For service, each battery carries its part number and code on the front cover, where it can be read once the pack is lifted out. The flat area left of the cover's middle is free over 65 mm, from 3.6 to 13.5 mm above the case's underside; the 19.36 mm wide pack slides in a bay 19.6 mm wide, so only 0.24 mm is left for anything on its faces. The yearly need is 500,000, in air of up to 40 °C.

The bay leaves 0.24 mm in all, so the marking has to be thin. At 0.1 mm the sticker brings the pack to 19.46 mm and keeps 0.14 mm of play.

Polyester film stands handling and warmth better than paper. It is die-cut from adhesive stock, and white gives a printed code its contrast.

The rectangle is 27 × 7 mm, which fits the 9.9 mm high free area with room for placing error. Corners of 0.5 mm radius are less likely to be caught and lifted as the pack slides.

The part in CadQuery (millimetres):

```python
"""Sticker."""

import cadquery as cq

FILM_T = 0.1
STICKER = (27, 7)

result = (
    cq.Workplane("XY")
    .rect(*STICKER)
    .extrude(FILM_T)
    .edges("|Z")
    .fillet(0.5)
)
```
